- Upper half of a clamp that holds a 60 mm tube under a round hull. Two carry an ROV's arm and one its water sampler.
- Datum: the hull's axis. The hull is PVC pipe, 140 mm outside, with a flat milled across its belly 68 mm below the axis, 16.2 mm long fore and aft.
- The tube's axis lies 105 mm below the datum, parallel to the hull.
- The lower half is a cap that is taken off for service. It has two M4 screws, 37 mm either side of the middle, which reach 11 mm above it; it must be able to pull up tight on the tube.
- Worst load: the front one carries about 110 N downward when the vehicle is set down hard.
- Permanently wet; 36 a year.

The hull's wall should not be drilled for a bracket, so the saddle is PVC and is cemented on. It is contoured from 16 mm plate, which drops into the milled flat with 0.1 mm each side for cement. The flat sets its height and keeps it square.

Across its 84 mm width the top follows the hull, flat in the middle and curved to a radius of 70.1 mm outside that. The contact is over 1,300 mm², so 110 N puts less than 0.1 MPa on the cement.

Below, a half bore of 30 mm radius takes the tube, with 6.9 mm of plastic left between tube and hull. The lower face stops 0.5 mm above the tube's axis; with a like gap on the cap, the screws close on the tube before the halves can meet.

The M4 threads are tapped 13 mm deep, which gives the screws 10 mm of engagement in soft plastic.

The model, in CadQuery:

```python
"""Saddle."""

import cadquery as cq

PITCH = {2: 0.4, 2.5: 0.45, 3: 0.5, 4: 0.7, 5: 0.8, 6: 1}
BOND = 0.1  # cement line
HULL_D = 140
HULL_WALL = 6.7
HULL_R = HULL_D / 2
ARM_DROP = 105
ARM_D = 60
SADDLE_W, SADDLE_T, SADDLE_BOLT, SADDLE_SPLIT, SADDLE_FLAT = 84, 16, 37, 1, 68  # each saddle sits in a flat milled across the belly


def drilled(body, points, d, depth):
    return body.pushPoints(points).hole(d, depth)


def tapped(body, points, d, depth):
    body = drilled(body, points, d, depth)
    return drilled(body, points, d - PITCH[d], depth + 2 * PITCH[d])


height = ARM_DROP - SADDLE_SPLIT / 2
side = cq.Workplane("YZ")

saddle = (
    side.center(0, -height / 2).rect(SADDLE_W, height).extrude(SADDLE_T / 2, both=True)
    .cut(side.circle(HULL_R + BOND).extrude(SADDLE_T, both=True))
    .union(
        side.center(0, -SADDLE_FLAT - BOND - HULL_WALL / 2)
        .rect(SADDLE_W, HULL_WALL)
        .extrude(SADDLE_T / 2, both=True)
    )
    .cut(side.center(0, -ARM_DROP).circle(ARM_D / 2).extrude(SADDLE_T, both=True))
)

# bolt holes go up from the split face
saddle = tapped(
    saddle.copyWorkplane(cq.Workplane("YX", origin=(0, 0, -height))),
    [(s * SADDLE_BOLT, 0) for s in (-1, 1)],
    4,
    13,
)

result = saddle
```
